Holds the front group of a projector lens and screws in and out to focus it.
- Datum: its front face; distances run rearward, at mid focus.
- Glass from the front: a 65 mm stack to 10 mm, then 58 mm elements to a rear seat at 31.6 mm; 55 mm clear behind. An M70 × 0.5 ring closes it from the front.
- Barrel: 67 mm bore from 13.5 to 19.7 mm, 66 mm bore from 21.2 to 26.5, then a female two-start helicoid, lead 4 mm, pitch diameter 63.2, to 36.5. Its crests are on 62.5 mm; its grooves are 0.8 mm wide at their floor, on 64.1 mm, with flanks at 15° a side.
- A notch in the barrel, 13.5 to 19.5 mm, lets a screw head of 3.8 mm swing 150°. The threads may start anywhere, yet the focus range must be set within 0.2 mm.
- Grip: three M2 screws at thirds, 3.5 mm behind the datum, in pads on 84 mm diameter.
- Needs an even drag of about 0.2 N m, and no dust past it.
- 5 N m on the stop. 4,000 a year.

Glass seats and helicoid must share an axis, so the cell is turned from 6061-T6 tube and black anodised. The glass bores step down from the front, with 0.03 mm of play a side, so the whole stack goes in from one end.

An 84 mm collar takes the grip's three screws in blind M2 holes. Behind it, a land of 66.9 mm guides the cell in the barrel with 0.05 mm a side.

A groove of 63.4 mm floor diameter holds a 1.5 mm O-ring. In the 66 mm bore it is squeezed by 0.2 mm, or 13%, which gives the drag and the dust seal.

The land has six M2 holes, 30° apart, for one stop screw. They spread over half a turn, the distance from one thread start to the next. A step is 4 × 30/360 = 0.33 mm, so the range is set to within 0.17 mm.

The tube is thinnest at the helicoid's relief, with just under 2 mm.

The part in CadQuery (millimetres):

```python
"""Focus cell. z runs rearward along the axis; the datum, the cell's front face, is at z = 7."""

from math import radians, sqrt, tan
import cadquery as cq

THIRDS = (0, 120, 240)


class Lens:
    def __init__(self, d, z, front, thick, rear, index, abbe, front_clear, rear_clear):
        self.d, self.z, self.thick = d, z, thick
        self.index, self.abbe = index, abbe
        self.radius = {"front": front, "rear": rear}
        self.clear = {"front": front_clear, "rear": rear_clear}


GLASS = {
    1: Lens(65, 2.6, 74.1, 1.9, 39.8, 1.847, 23.8, 31, 27.7),
    2: Lens(58, 15.0, 194, 7.6, -109, 1.850, 32.3, 27.7, 27.5),
    3: Lens(58, 22.9, 177, 1.9, 33.2, 1.697, 55.5, 23.8, 19.9),
    4: Lens(58, 37.4, -38.5, 1.9, -550, 1.497, 81.6, 20.6, 27.5),
    5: Lens(43, -17.2, 259, 4.0, -144, 1.850, 32.3, 20.5, 20.3),
    6: Lens(43, -2.7, 108, 3.5, 1120, 1.755, 52.3, 17.7, 18.8),
    7: Lens(42, 0, -55, 1.5, -65.4, 1.487, 70.2, 20, 19.8),
    8: Lens(42, -4.9, 55.6, 6.9, -170, 1.497, 81.6, 20, 19.4),
    9: Lens(39, -4.6, -139, 1.5, 53.5, 1.847, 23.8, 15.5, 16.1),
    10: Lens(39, 0.1, 266, 4.1, -101, 1.804, 46.6, 17.4, 18),
    11: Lens(39, 4.5, 145, 4.3, -127, 1.834, 37.2, 18, 18.5),
    12: Lens(42, 155.5, -45.8, 1.5, -132, 1.847, 23.8, 18, 19.7),
    13: Lens(42, 157.3, 248, 6.2, -59.7, 1.835, 42.7, 19.7, 20),
}
GLASS_PLAY = 0.03
ENTRY_R = 33.5
SEAL_BORE_R = 33
CHAMFER = 0.3
RETAINER_D = 70
LEAD, STARTS, HELIX_R, HELIX_Z = 4, 2, 31.6, 35.5
CREST, ROOT, ROOT_W, FLANK = 0.35, 0.45, 0.8, 15
STOP_AT = 180
STOP_Z = 23
STOP_HOLES = 6  # spread from one start to the next: with the focus set on a collimator, the screw takes the hole that lies right
NOSE_Z, NOSE_R, COLLAR_R, COLLAR_REAR = 7, 35.5, 42, 13
LAND_R, LAND_FRONT, LAND_REAR, NECK_R, NECK_REAR, SLEEVE_REAR = ENTRY_R - 0.05, 19, 25.2, SEAL_BORE_R - 0.1, 32, 44
ORING_Z = 30
GLAND_R = 31.7
GLAND_W = 2.2
RETAINER_RELIEF = (9.5, 10.7)
FOCUS_SCREW_Z = 10.5
M2 = 2
TAP_DRILLS = {1.6: 1.25, 2: 1.6, 2.5: 2.05}
FOCUS_TAP, DRILL_PAST = 4.6, 0.8  # depths


def section(points):
    """An outline in a plane through the axis: (r, z)."""
    return cq.Workplane("XZ").polyline(points).close()


def radial(angle, r, z):
    """A place at radius r whose own z points outward and whose x points rearward."""
    return cq.Location((0, 0, 0), (0, 0, 1), angle) * cq.Location(cq.Plane((r, 0, z), (0, 0, 1), (1, 0, 0)))


def around(r, z, angles=THIRDS):
    return [radial(angle, r, z) for angle in angles]


def clear_r(number, side):
    return GLASS[number].clear[side]


def face_z(number, side, r=None):
    """z of an element's "front" or "rear" face at radius r, or at its clear radius."""
    lens, clear = GLASS[number], clear_r(number, side)
    radius = lens.radius[side]
    if r is None or (radius < 0) == (side == "front") and r > clear:
        r = clear
    return lens.z + lens.thick * (side == "rear") + radius * (1 - sqrt(1 - (r / radius) ** 2))


def helicoid_grooves(side, z0, z1):
    """The grooves from z0 to z1 of the male (side 1) or female (side -1) helicoid."""
    pitch, depth = LEAD / STARTS, ROOT + CREST + 0.1
    root, mouth_w = HELIX_R - side * ROOT, ROOT_W + 2 * depth * tan(radians(FLANK))
    groove = section([(root, -ROOT_W / 2), (root + side * depth, -mouth_w / 2), (root + side * depth, mouth_w / 2), (root, ROOT_W / 2)])
    turn = groove.sweep(cq.Wire.makeHelix(LEAD, LEAD / STARTS, HELIX_R), isFrenet=True).val()
    first = HELIX_Z + (side < 0) * pitch / 2
    heights = [first + k * pitch for k in range(-5, 8) if z0 - pitch - 1 < first + k * pitch < z1 + 1]
    return [turn.moved(cq.Location((0, 0, z), (0, 0, 1), angle)) for z in heights for angle in range(0, 360, 360 // STARTS)]


def tapped_hole(d, depth):
    """A blind tapped hole, from its mouth at z = 0."""
    r, end = TAP_DRILLS[d] / 2, -depth - DRILL_PAST
    outline = section([(0, 1), (d / 2, 1), (d / 2, -depth), (r, -depth), (r, end), (0, end - r / tan(radians(59)))])
    return outline.revolve(360, (0, 0), (0, 1)).val()


def stop_places():
    return around(LAND_R, STOP_Z, [STOP_AT + k * 360 / STARTS / STOP_HOLES for k in range(STOP_HOLES)])


def focus_cell_outside():
    crest, relief = HELIX_R + CREST, HELIX_R - ROOT - 0.15
    gland = [(NECK_R, ORING_Z - GLAND_W / 2), (GLAND_R, ORING_Z - GLAND_W / 2), (GLAND_R, ORING_Z + GLAND_W / 2), (NECK_R, ORING_Z + GLAND_W / 2)]
    return [(COLLAR_R, NOSE_Z), (COLLAR_R, COLLAR_REAR), (NOSE_R, COLLAR_REAR), (NOSE_R, LAND_FRONT), (LAND_R, LAND_FRONT), (LAND_R, LAND_REAR - CHAMFER), (NECK_R, LAND_REAR), *gland,
            (NECK_R, NECK_REAR), (relief, NECK_REAR), (relief, HELIX_Z), (crest, HELIX_Z), (crest, SLEEVE_REAR - crest + relief), (relief, SLEEVE_REAR)]


def focus_cell_inside():
    thread, first, second = RETAINER_D / 2, GLASS[1].d / 2 + GLASS_PLAY, GLASS[2].d / 2 + GLASS_PLAY
    (start, end), step, seat, ledge = RETAINER_RELIEF, face_z(2, "front") + 0.4, face_z(4, "rear"), clear_r(4, "rear")
    return [(thread + 0.1, NOSE_Z), (thread, NOSE_Z + 0.1), (thread, start), (thread + 0.1, start), (thread + 0.1, end), (first + CHAMFER, end), (first, end + 0.5), (first, step),
            (second + CHAMFER, step), (second, step + 0.5), (second, seat), (ledge, seat), (ledge, SLEEVE_REAR)]


cell = section(focus_cell_outside() + focus_cell_inside()[::-1]).revolve(360, (0, 0), (0, 1))
cell = cq.Workplane(obj=cell.val().cut(*helicoid_grooves(1, HELIX_Z, SLEEVE_REAR)))

focus_hole = tapped_hole(M2, FOCUS_TAP)
for place in around(COLLAR_R, FOCUS_SCREW_Z):
    cell = cell.cut(focus_hole.moved(place))

stop_hole = cq.Workplane("XY").circle(M2 / 2).extrude(5, both=True).val()
for place in stop_places():
    cell = cell.cut(stop_hole.moved(place))

result = cell
```
